Two of these carry a tennis ball (67 mm, 58 g) from where it drops to the gap between two launch wheels.

- Datum, in the tilting launch head: middle of the wheel gap; u back, v up.
- Wheels: axes at (0, 79) and (0, -79), 116 mm at mid-width, nearly 124 where the rails pass.
- The upper wheel must grip the ball lightly and roll it into the gap.
- The head tilts 0 to 50° about the datum, front up. The ball falls vertically, 145 behind the datum; from about 30° of tilt a deflector over the upper wheel pushes it back, to 162 at 50°.
- Cross bars: 10 mm ends at (83.6, -20.6) and (152.0, 64.7). Their shoulders hold the rails' inner faces 42 apart.
- The ball must run on by itself at every tilt.
- Felt must not be cut.
- 6,000 a year.

Tilting the head by 50° takes 50° off any slope in it, so the tail slopes 53° and still falls by 3° at full tilt. It is 145 long. Its tip then lies 178 behind the gap at 0° and 211 at 50°, always beyond the drop line.

The front part is an arc of 114 radius about the upper wheel's axis. A 67 mm ball on edges 42 apart sinks in by 7.4, which leaves 29.9 between its centre and the tread for a radius of 33.5. The wheel presses it by 3.6 and rolls it round, so the ball needs no speed from its fall. The front tip stops about 7 short of the lower tread.

The profile lies all in one plane, so the rail is cut by laser from 3 mm DC01 steel. Tumbling takes the burr off the edges that touch the felt, and zinc protects them. The 10.2 holes slide over the bars.

CAD program (CadQuery, mm):

```python
"""Chute rail. Its tail catches the falling ball and runs downhill at every elevation, until the upper wheel presses the ball by 3.6 and rolls it round the bend into the gap. x is u, y is v, and the thickness lies along z."""

import math
import cadquery as cq

PLATE = 3
ELEVATION_MAX = 50
WHEEL_D = 116
GAP = 42
WHEEL_V = (WHEEL_D + GAP) / 2
TIE_D = 10
RAIL_CENTRE = (0, WHEEL_V)
RAIL_R = 114
RAIL_W = 26
RAIL_END = 24
RAIL_SLOPE = ELEVATION_MAX + 3
RAIL_TAIL = 145
RAIL_BAR_R = 130
RAIL_BAR_ANGLE = -50
RAIL_BAR_UP = 80


def polar(radius, degrees, about=(0, 0)):
    return (about[0] + radius * math.cos(math.radians(degrees)), about[1] + radius * math.sin(math.radians(degrees)))


RAIL_KNEE = polar(RAIL_BAR_R, RAIL_SLOPE - 90, RAIL_CENTRE)
RAIL_BARS = [polar(RAIL_BAR_R, RAIL_BAR_ANGLE, RAIL_CENTRE), polar(RAIL_BAR_UP, RAIL_SLOPE, RAIL_KNEE)]

turn, end = RAIL_SLOPE - 90, RAIL_END - 90
knee, heel = polar(RAIL_R, turn, RAIL_CENTRE), polar(RAIL_R + RAIL_W, turn, RAIL_CENTRE)
start, chin, tip = polar(RAIL_R, end, RAIL_CENTRE), polar(RAIL_R + RAIL_W, end + 10, RAIL_CENTRE), polar(RAIL_TAIL, RAIL_SLOPE, knee)

rail = (
    cq.Workplane("XY")
    .moveTo(*start)
    .threePointArc(polar(RAIL_R, (end + turn) / 2, RAIL_CENTRE), knee)
    .lineTo(*tip)
    .lineTo(*polar(8, turn, tip))
    .lineTo(*polar(RAIL_BAR_UP + 8, RAIL_SLOPE, heel))
    .lineTo(*heel)
    .threePointArc(polar(RAIL_R + RAIL_W, (turn + end + 10) / 2, RAIL_CENTRE), chin)
    .lineTo(*polar(RAIL_R + 6, end, RAIL_CENTRE))
    .close()
    .extrude(PLATE)
    .edges("|Z")
    .filter(lambda e: min(math.dist((e.Center().x, e.Center().y), p) for p in (knee, heel)) > 1)
    .fillet(2)
)
bar_holes = cq.Workplane("XY").pushPoints(RAIL_BARS).circle((TIE_D + 0.2) / 2).extrude(PLATE)

result = rail.cut(bar_holes)
```
